Fixed to a 1.21 mm thick brass wheel and turning with it at about 3,100 rpm on a hardened 1.99 mm pin, this pinion drives a brass gear of 53 teeth, module 0.3, shift -0.4, at 9.6 mm centres. Taking the top of its own wheel as datum, the driven gear's face lies at 1.84 to 3.34 mm, and another gear on the same pin begins at 3.75 mm and rests on this one through a film of grease. The stall torque is 0.044 N m; the wheel's hole can be cut to suit, and 50,000 servos a year need one each.

At 0.044 N m the teeth carry 0.044 / 0.00165 = 27 N. That allows brass, which also runs directly on the hardened pin without a separate bush. The pinion is turned from C360 rod and hobbed.

It has 11 teeth and is 4.1 mm over the tips. A profile shift of +0.4 lifts the root circle to 2.79 mm, which leaves 0.38 mm of wall round the bore; without it only 0.26 mm would remain.

The 3.7 mm length does two jobs. It reaches past the driven gear, and it ends 0.05 mm below the next gear on the pin, so it serves as that gear's spacer. Below, the teeth continue as a 3.7 mm stub, 1.21 mm long, pressed into the wheel. The bore is reamed to 2.03 mm after pressing.

CAD program (CadQuery, mm):

```python
"""First pinion."""

import math
import cadquery as cq

FINE_MESH = (0.3, 11, 53, 0.4, -0.4)  # motor to first wheel, and first pinion to second wheel
PRESSURE_ANGLE, THINNING, TOOTH_CHAMFER = 20, 0.03, 0.1  # 0.06 of backlash lets the centres close by 0.08
FIRST_PINION_D = 4.1
FIRST_STUB_D = 3.7
FIRST_FACE = 1.21
FIRST_PINION_L = 3.7
RUNNING_BORE = 2.03


def turned(*points):
    """A turned piece from its outline as (diameter, z), revolved about z."""
    outline = [(d / 2, z) for d, z in points]
    return cq.Workplane("XZ").polyline(outline).close().revolve(360, (0, 0, 0), (0, 1, 0))


def tooth_flank(module, count, shift, tip_d, thinning=THINNING, steps=2):
    """The root radius, and one involute flank from the root fillet to the tip as (radius, degrees from the tooth's middle)."""
    a = math.radians(PRESSURE_ANGLE)
    pitch = module * count / 2
    base, root = pitch * math.cos(a), pitch - module * (1.25 - shift)
    at_base = (module * (math.pi / 2 + 2 * shift * math.tan(a)) - thinning) / (2 * pitch) + math.tan(a) - a
    low = max(root + 0.45 * module, base)
    radii = [low + (tip_d / 2 - low) * k / steps for k in range(steps + 1)]
    return root, [(r, math.degrees(at_base - math.tan(math.acos(base / r)) + math.acos(base / r))) for r in radii]


def polar(r, degrees):
    return r * math.cos(math.radians(degrees)), r * math.sin(math.radians(degrees))


def teeth(z, module, count, shift, tip_d, thinning=THINNING):
    """A toothed outline at height z, with a tooth on +x."""
    (root, flank), step = tooth_flank(module, count, shift, tip_d, thinning), 360 / count
    low, half = flank[0]
    outline = cq.Workplane("XY", origin=(0, 0, z)).moveTo(*polar(low, -half))
    for middle in (k * step for k in range(count)):
        rising, falling = ([polar(r, middle + side * half) for r, half in flank] for side in (-1, 1))
        outline = (
            outline.threePointArc(rising[1], rising[2])
            .threePointArc(polar(tip_d / 2, middle), falling[2])
            .threePointArc(falling[1], falling[0])
            .threePointArc(polar(root, middle + step / 2), polar(low, middle + step - half))
        )
    return outline.close()


def pinion_of(mesh):
    return mesh[0], mesh[1], mesh[3]


mesh = FINE_MESH
tip_d = FIRST_PINION_D
face = FIRST_PINION_L
bore = RUNNING_BORE
stub_d = FIRST_STUB_D
stub_l = FIRST_FACE

c = TOOTH_CHAMFER
foot = [(stub_d - 2 * c, -stub_l), (stub_d, c - stub_l), (stub_d, 0), (tip_d, 0)]
blank = turned(
    (bore, c - stub_l),
    (bore + 2 * c, -stub_l),
    *foot,
    (tip_d, face - c),
    (tip_d - 2 * c, face),
    (bore + 2 * c, face),
    (bore, face - c),
)
toothed = teeth(-stub_l, *pinion_of(mesh), tip_d + 0.02).extrude(stub_l + face)

result = blank.intersect(toothed)
```
